A motor beside a robot's turning axis drives a hollow reducer on that axis. This gear passes the motion on, round a fixed cable tube.

1. Datum: the reducer's input face, with an 80 mm spigot 3 mm high and six M6 threads on a 106 mm circle.
2. The motor's pinion has 27 teeth, module 2, 20° pressure angle, and stands 124 mm from the axis. Its teeth cover 2 mm below to 24 mm above the datum face.
3. The fixed tube is 60 mm across and runs through the middle.
4. A ball bearing, 70 by 90 by 10, supports the free end from 28 to 38 mm above the face.
5. The chamber is 210 mm across up to 26 mm.
6. Torque: about 165 N m at peak, with the reducer's losses, at up to 815 rpm, reversing all day in grease.

Yearly quantity: 300.

The centre distance fixes the teeth: 2 · 124 / 2 − 27 = 97. The tip circle is then 198 mm, inside the 210 mm chamber. The face is 22 wide, and the pinion overlaps it by 2 mm on each side.

At 165 N m the tooth force is 165 / 0.097 = 1.70 kN, which bends the roots to only about 87 MPa. Wear under constant reversing decides, so the gear is 16MnCr5, turned, hobbed and case hardened. The flanks stay as hobbed and hardened; only the seats are ground. A tooth backlash allowance of 0.1 mm goes into the cut.

An 80 mm recess, 4 deep, centres the gear on the spigot, and six M6 screws sit sunk in the web. They hold about 600 N m by friction. The bore is 62 mm and clears the tube by 1 mm all round. A hub rises to 38 mm and ends in a 70 mm seat for the bearing.

The part in CadQuery (millimetres):

```python
"""Centre gear."""

import math
import cadquery as cq

LEAD = 0.5  # lead-in of seats and shaft ends
CLEAR = {3: 3.4, 4: 4.5, 5: 5.5, 6: 6.6, 8: 9, 10: 11, 12: 13.5, 16: 17.5}
HEAD = {3: 5.5, 4: 7, 5: 8.5, 6: 10, 8: 13, 10: 16, 12: 18, 16: 24}


def polar(r, angle):
    return r * math.cos(math.radians(angle)), r * math.sin(math.radians(angle))


def circle_of(r, count, start=0.0):
    return [polar(r, start + 360 * k / count) for k in range(count)]


GEAR_BEARING_BORE, GEAR_BEARING_WIDTH = 70, 10  # journals are drawn at the nominal size
MODULE, GEAR_TEETH, BACKLASH = 2, 97, 0.1
GEAR_W = 22
GEAR_HUB = 38
GEAR_SCREWS = circle_of(53, 6)


def gear_outline(teeth):
    """Involute teeth of 20 degrees, the first on +x."""
    pitch_r, pressure = MODULE * teeth / 2, math.radians(20)
    base, root, tip = pitch_r * math.cos(pressure), pitch_r - 1.25 * MODULE, pitch_r + MODULE

    def half_angle(r):
        roll = math.acos(min(base / r, 1))
        return math.degrees((math.pi * MODULE / 2 - BACKLASH) / (2 * pitch_r) + math.tan(pressure) - pressure - math.tan(roll) + roll)

    step = 360 / teeth
    outline = cq.Workplane("XY").moveTo(*polar(root, -half_angle(root)))
    for k in range(teeth):
        a = k * step
        outline = (
            outline
            .threePointArc(polar(pitch_r, a - half_angle(pitch_r)), polar(tip, a - half_angle(tip)))
            .threePointArc(polar(tip, a), polar(tip, a + half_angle(tip)))
            .threePointArc(polar(pitch_r, a + half_angle(pitch_r)), polar(root, a + half_angle(root)))
            .threePointArc(polar(root, a + step / 2), polar(root, a + step - half_angle(root)))
        )
    return outline.close()


def geared(teeth, width):
    """The flanks are hobbed and case-hardened, and are not ground afterwards"""
    return gear_outline(teeth).extrude(width)


gear = (
    geared(GEAR_TEETH, GEAR_W)
    .faces(">Z").workplane(origin=(0, 0, 0))
    .pushPoints(GEAR_SCREWS)
    .cboreHole(CLEAR[6], HEAD[6] + 1, 6 + 0.5)
)

# hub with the bearing journal
gear = (
    gear
    .faces(">Z").workplane(origin=(0, 0, 0))
    .circle(38).extrude(GEAR_HUB - GEAR_BEARING_WIDTH - GEAR_W)
    .faces(">Z").workplane(origin=(0, 0, 0))
    .circle(GEAR_BEARING_BORE / 2).extrude(GEAR_BEARING_WIDTH)
    .faces(">Z").edges().chamfer(LEAD)
)

# bore and the seat in the underside
gear = (
    gear
    .faces(">Z").workplane(origin=(0, 0, 0))
    .hole(2 * 31)
    .faces("<Z").workplane(origin=(0, 0, 0))
    .circle(40).cutBlind(-4)
    .faces("<Z").edges(cq.selectors.NearestToPointSelector((0, 0, 0))).chamfer(LEAD)
)

result = gear
```
